- This is half of a robot limb, split along its axis. Its twin is the same piece turned half round.
- Datum: limb axis, z from the roll joint's output face; the halves meet at y = 0.
- Joint cartridge: bolts on at z = 28 with eight M5 per limb on a 128 mm circle, the first 22.5° from the split, and a 4 mm dowel at 65 mm radius on the split. It is 112 mm across up to z = 86, then 94 mm up to z = 165, and 72 mm up to z = 210.
- Next joint: face at z = 540, M5 screws on the same circle, centred by a loose ring of 112 mm that reaches 3 mm into the limb.
- A control board hangs from M3 screws at x = ±18, z = 365 and 445.
- Wires run the whole length. Outside, M3 mounting points are wanted.
- The limb passes a 160 mm slot.
- Load: 405 N m of bending.
- Three-axis mills. 40 a year.

An open half lets a three-axis mill reach everything inside, so the shell is cut from 6061, with turned flanges and barrel.

The barrel is 116 mm and the flanges 140 mm across, well inside the slot. Eleven frames, 10 mm thick at 40 mm pitch, keep the section round. Between them the bays go down to a 1.5 mm skin. A closed ring of that skin has about 15,000 mm³ of section modulus, so 405 N m give about 27 MPa. The bays' ends have a 6.35 mm radius, for a ball cutter.

Each frame carries a seam screw on both sides: a clearance hole on one, an M3 thread on the other. Turned half round, the same piece therefore fits itself.

The outer flat lies 52 mm from the axis and is 3 mm thick over the bays. It holds M3 threads for accessories and the board's countersunk screws. Two half pads near the foot take more.

The part in FreeCAD (millimetres):

```python
"""Link shell."""

import math
import FreeCAD as App
import Part
from FreeCAD import Vector

LINK_END = 540  # from a roll joint's output face to the link's far face
LEAD = 0.5  # lead-in chamfers
CLEAR = {3: 3.4, 4: 4.5, 5: 5.5, 6: 6.6, 8: 9}  # ISO 273 medium
SINK = {3: 6.8, 5: 9, 6: 11}  # for the heads
FLANGE_R, BARREL_R, PILOT_R, PILOT_H = 70, 58, 56, 2.5
BOLT_R = 64
CLOCK_R = 65
CLOCK_HOLE = 4.2
HOUSING_Z = 28
FOOT_T = 6
PAD_R = 62.5
PAD_W = 19
PAD_TOP = 90
PAD_ROWS = (45, 55, 72, 82)
PAD_COLUMN = 5
LINK_FLANGE_T, FLAT_Y, FLAT_FROM, FLAT_TO, SCOOP = 9, 52, 155, 520, 6.35
FRAME_FIRST, FRAME_PITCH, FRAMES, FRAME_T = 105, 40, 11, 10
SEAM_X, SEAM_T, NOTCH_D = 53.5, 6, 6.35
BAY_R, BAY_Y, WAY_R, WAY_X, WAY_Y, WAY_CORNER = 56.5, 49, 55, 49.5, 48, 10  # bays and the way through the frames
LINK_RECESS = LINK_END - PILOT_H - LEAD  # for the centring ring
LINK_PAD_FROM = 40  # a turned groove parts pad and flange
FRAME_Z = [FRAME_FIRST + FRAME_PITCH * k for k in range(FRAMES)]
BAY_Z = [z + FRAME_PITCH / 2 for z in FRAME_Z[:-1]]
CONTROL_POSTS = [(x, z) for z in (BAY_Z[6], BAY_Z[8]) for x in (-18, 18)]
FLAT_HOLES = [(0, 245), (0, 475), (0, 410), (-4, 378), (3, 352), (-12, 323), (12, 323), (-19, 290), (19, 290), (0, 260), (-8, 229), (-19, 197), (0, 201), (19, 197),
              (-18, 417), (-18, 404), (18, 404), (-18, 390), (11, 379), (-17, 312), (8, 229), (-7, 173), (7, 173)]
AXIS = Vector(0, 0, 1)


def turn(point, angle):
    c, s = math.cos(math.radians(angle)), math.sin(math.radians(angle))
    return (point[0] * c - point[1] * s, point[0] * s + point[1] * c, *point[2:])


def circle(r, count, start=0):
    return [turn((r, 0), start + 360 * k / count) for k in range(count)]


FLANGE_BOLTS = circle(BOLT_R, 8, 22.5)


def outline(points):
    """A closed face through the points in the XZ plane; a third number chamfers that corner."""
    found = [Vector(x, 0, z) for x, z in corners(points)]
    return Part.Face(Part.makePolygon(found + found[:1]))


def corners(points):
    found = []
    for before, here, after in zip([points[-1], *points], points, [*points[1:], points[0]]):
        if len(here) == 2:
            found.append(here)
            continue
        for other in (before, after):
            share = here[2] / math.dist(here[:2], other[:2])
            found.append((here[0] + (other[0] - here[0]) * share, here[1] + (other[1] - here[1]) * share))
    return found


def drill(points, way, d, depth):
    return [Part.makeCylinder(d / 2, depth, Vector(*p), Vector(*way)) for p in points]


def through(spots, d, z0, z1):
    return drill([(x, y, z0) for x, y in spots], (0, 0, 1), d, z1 - z0)


EDGE_BREAK = 0.25  # the link shells are too long for the tumbler, so their edges are broken on the mill


def link_section(r, half_x, half_y, z, height):
    """A round opening with flats, as the link has inside."""
    # the cylinder's seam is turned to where a flat removes it
    section = Part.makeCylinder(r, height, Vector(0, 0, z)).rotated(Vector(0, 0, 0), AXIS, 90)
    section = section.common(Part.makeBox(2 * half_x, 2 * half_y, height, Vector(-half_x, -half_y, z)))
    upright = [e for e in section.Edges if abs(e.CenterOfMass.z - z - height / 2) < 0.01]
    return section.makeFillet(WAY_CORNER, upright)


def notch(side, z):
    """A slot from the seam screw's seat out through the barrel."""
    r = NOTCH_D / 2
    inner, outer = side * SEAM_X, side * (2 * BARREL_R - SEAM_X)
    low, high = Vector(inner, SEAM_T, z - r), Vector(inner, SEAM_T, z + r)
    arc = Part.Arc(high, Vector(inner - side * r, SEAM_T, z), low).toShape()
    sides = Part.makePolygon([low, Vector(outer, SEAM_T, z - r), Vector(outer, SEAM_T, z + r), high])
    return Part.Face(Part.Wire([arc] + sides.Edges)).extrude(Vector(0, 30, 0))


bay_h = FRAME_PITCH - FRAME_T
bay = link_section(BAY_R, BARREL_R, BAY_Y, -bay_h / 2, bay_h)
ends = [e for e in bay.Edges if abs(abs(e.CenterOfMass.z) - bay_h / 2) < 0.01]
bay = bay.makeFillet(SCOOP, ends)

foot, neck = HOUSING_Z + FOOT_T, LINK_END - LINK_FLANGE_T
seat = FRAME_FIRST - FRAME_T / 2

# barrel and flanges, with the seat below the first frame
shell = outline([(0, seat), (PILOT_R, seat), (PILOT_R, HOUSING_Z, LEAD), (FLANGE_R, HOUSING_Z, LEAD), (FLANGE_R, foot, LEAD), (BARREL_R, foot), (BARREL_R, neck),
                 (FLANGE_R, neck, LEAD), (FLANGE_R, LINK_END, LEAD), (PILOT_R, LINK_END, LEAD), (PILOT_R, LINK_RECESS), (0, LINK_RECESS)]).revolve(Vector(0, 0, 0), AXIS, 180)
seat_edge = [e for e in shell.Edges if isinstance(e.Curve, Part.Circle)
             and abs(e.Curve.Radius - PILOT_R) < 0.01 and abs(e.CenterOfMass.z - seat) < 0.01]
shell = shell.makeFillet(SCOOP, seat_edge)

# pads, rooted in the barrel's wall
root = BARREL_R - 1
pad = outline([(root, LINK_PAD_FROM), (PAD_R, LINK_PAD_FROM, LEAD), (PAD_R, PAD_TOP, LEAD), (root, PAD_TOP)]).revolve(Vector(0, 0, 0), AXIS, 180)
pad = pad.common(Part.makeBox(2 * FLANGE_R, PAD_W, LINK_END, Vector(-FLANGE_R, -PAD_W / 2, 0)))
shell = shell.fuse(pad).removeSplitter()

shell = shell.cut(link_section(WAY_R, WAY_X, WAY_Y, HOUSING_Z, LINK_END))
shell = shell.cut([bay.translated(Vector(0, 0, z)) for z in BAY_Z])

flat = Part.makeBox(2 * BARREL_R, 20, FLAT_TO - FLAT_FROM, Vector(-BARREL_R, FLAT_Y, FLAT_FROM))
flat = flat.makeFillet(SCOOP, [e for e in flat.Edges if abs(e.CenterOfMass.x) < 0.01 and e.BoundBox.XLength > BARREL_R])
shell = shell.cut(flat)

shell = shell.cut([notch(side, z) for side in (-1, 1) for z in FRAME_Z])
shell = shell.cut(drill([(SEAM_X, 0, z) for z in FRAME_Z], (0, 1, 0), CLEAR[3], SEAM_T))
shell = shell.cut(drill([(-SEAM_X, 0, z) for z in FRAME_Z], (0, 1, 0), 3, SEAM_T))
shell = shell.cut(drill([(x, FLAT_Y, z) for x, z in FLAT_HOLES], (0, -1, 0), 3, 6))

# countersunk at 90 degrees
shell = shell.cut(drill([(x, FLAT_Y, z) for x, z in CONTROL_POSTS], (0, -1, 0), CLEAR[3], 5))
shell = shell.cut([Part.makeCone(SINK[3] / 2, 0, SINK[3] / 2, Vector(x, FLAT_Y, z), Vector(0, -1, 0)) for x, z in CONTROL_POSTS])

for side in (1, -1):
    shell = shell.cut(drill([(side * PAD_R, PAD_COLUMN, z) for z in PAD_ROWS], (-side, 0, 0), 3, 9))
shell = shell.cut(through(FLANGE_BOLTS[:4], CLEAR[5], HOUSING_Z, foot))
shell = shell.cut(through(FLANGE_BOLTS[:4], 5, neck, LINK_END))

# half of the slot for the clocking dowel, open to the outside
slot_l = 2 * (FLANGE_R - CLOCK_R) + 1
for x in (FLANGE_R + 1 - slot_l, -FLANGE_R - 1):
    shell = shell.cut(Part.makeBox(slot_l, CLOCK_HOLE, FOOT_T, Vector(x, -CLOCK_HOLE / 2, HOUSING_Z)))

middles = [(edge, edge.CenterOfMass) for edge in shell.Edges]
pads = [edge for edge, p in middles if abs(math.hypot(p.x, p.y) - PAD_R) < 0.01 and abs(p.y - PAD_W / 2) < 0.01]
slots = [edge for edge, p in middles if abs(p.x) > FLANGE_R - 1 and abs(p.y - CLOCK_HOLE / 2) < 0.01]
shell = shell.makeChamfer(EDGE_BREAK, pads + slots)  # the notches' mouths are deburred alike

result = shell
Part.show(result)
```
